Background: in a four-stage micro gearbox the second reduction turns freely on the output shaft. Positions (x, y) are from that shaft; stations run inward from the mounting face.
- Journal: 1.28 mm, from 2.8 to 4.75, with an R0.2 fillet at its front end against the output gear.
- Driven by a pinion at (2, -3): 10 teeth, shift +0.35, from 3.55 to beyond 5.2. Reduction 3.7:1.
- Drives a wheel at (-2, 3): 34 teeth, shift -0.48, from 2.95 to 3.9. Reduction 2.43:1.
- All teeth are module 0.15, 20 degrees; the hobs here stop at 0.3.
- Behind: a bearing flange, 2.2 mm across, from 4.8 to a plate at 5.2. The gear must stay centred on it until the shaft goes in.
- A fixed collar passes 3.1 mm from the axis.
- 2,875 rpm; 28 mN m at stall.
- 500,000 a year.

The two ratios give 37 and 14 teeth. Both rings are moulded in one piece of 16MnCr5 by metal injection, since module 0.15 is too fine for the hobs. One piece also leaves no joint to slip.

The 14-tooth ring is in front and 1.3 mm wide, so it covers the whole driven wheel. It carries 28 mN m / 1.05 mm = 27 N at stall, hence the case-hardening. A shift of +0.5 leaves 0.3 mm of wall between its roots and the 1.3 mm bore. The 37-tooth ring behind is 0.8 mm wide and 5.93 across, 0.14 mm clear of the collar.

A recess in the back, 2.3 mm across and 0.25 deep, drops over the bearing flange and centres the gear during assembly. The chamfer at the front of the bore is 0.2 mm, as large as the journal's fillet. The gear can float 0.1 mm forward to the output gear, and there the chamfer ends at 3.0, just where the R0.2 does. A chamfer of 0.12 mm would end at 2.92, and its edge would run on the fillet. The 0.2 mm leaves 0.1 mm of wall under the roots at the front face and the full 0.3 mm from 0.2 mm behind it.

The part in CadQuery (millimetres):

```python
"""Second cluster. z = 0 is its front face, at station 2.9; Z runs inward, as the stations do."""

from math import acos, cos, degrees, hypot, pi, radians, sin, sqrt, tan
import cadquery as cq

MIDDLE_Z = 5.2
THRUST_D, THRUST_T = 2.2, 0.4  # the rear bush's flange takes the shaft's thrust, and centres the second cluster until the shaft is in
END_PLAY = 0.05  # each way, of the output shaft and the two slow clusters
JOURNAL_BORE = 1.3
JOURNAL_FILLET = 0.2
JOURNAL_END_Z = MIDDLE_Z - THRUST_T - END_PLAY
MODULE, PRESSURE_ANGLE, BACKLASH = 0.15, 20, 0.01
ROOT_FILLET = MODULE / 3
PILOT_D, PILOT_DEEP = THRUST_D + 0.1, 0.25  # in the second cluster's back, over the rear bush's flange
GEARS = {
    "Second cluster": dict(rings=[(14, 0.5, 2.53, 1.9, 1.3), (37, 0.22, 5.93, 5.27, 0.8)], bore=JOURNAL_BORE, z=2.9),
}


def polar(r, angle):
    return r * cos(radians(angle)), r * sin(radians(angle))


def tooth_outline(teeth, shift, tip_d, root_d):
    """Involute teeth with rounded roots, the first on +X."""
    alpha, pitch_r, tip_r = radians(PRESSURE_ANGLE), MODULE * teeth / 2, tip_d / 2
    base_r, root_r = pitch_r * cos(alpha), root_d / 2
    thickness = MODULE * (pi / 2 + 2 * shift * tan(alpha)) - BACKLASH

    def half_angle(r):
        roll = acos(min(base_r / r, 1))
        return degrees(thickness / 2 / pitch_r + tan(alpha) - alpha - tan(roll) + roll)

    # the fillet meets the involute
    centre_r = root_r + ROOT_FILLET
    blend_r = hypot(base_r, sqrt(centre_r ** 2 - base_r ** 2) - ROOT_FILLET)
    root = half_angle(centre_r) + degrees(ROOT_FILLET / base_r)
    radii = [blend_r + (tip_r - blend_r) * (k / 4) ** 1.5 for k in range(5)]

    outline = cq.Workplane("XY").moveTo(*polar(root_r, -root))
    for k in range(teeth):
        middle = 360 / teeth * k
        rising = [polar(r, middle - half_angle(r)) for r in radii]
        falling = [polar(r, middle + half_angle(r)) for r in reversed(radii)]
        outline = (
            outline.radiusArc(rising[0], ROOT_FILLET)
            .spline(rising[1:], includeCurrent=True)
            .threePointArc(polar(tip_r, middle), falling[0])
            .spline(falling[1:], includeCurrent=True)
            .radiusArc(polar(root_r, middle + root), ROOT_FILLET)
            .threePointArc(polar(root_r, middle + 180 / teeth), polar(root_r, middle + 360 / teeth - root))
        )
    return outline.close()


gear = GEARS["Second cluster"]

part, z = cq.Workplane("XY"), 0
for *teeth, width in gear["rings"]:
    ring = tooth_outline(*teeth).extrude(width).translate((0, 0, z))
    part = part.union(ring) if z else ring
    z += width

part = part.cut(cq.Workplane("XY").circle(gear["bore"] / 2).extrude(z))

# clears the fillet even when the gear lies against the output gear
part = part.faces("<Z").edges(cq.selectors.NearestToPointSelector((0, 0, 0))).chamfer(JOURNAL_FILLET)

pilot = cq.Workplane("XY", origin=(0, 0, JOURNAL_END_Z - gear["z"])).circle(PILOT_D / 2).extrude(PILOT_DEEP)

result = part.cut(pilot)
```
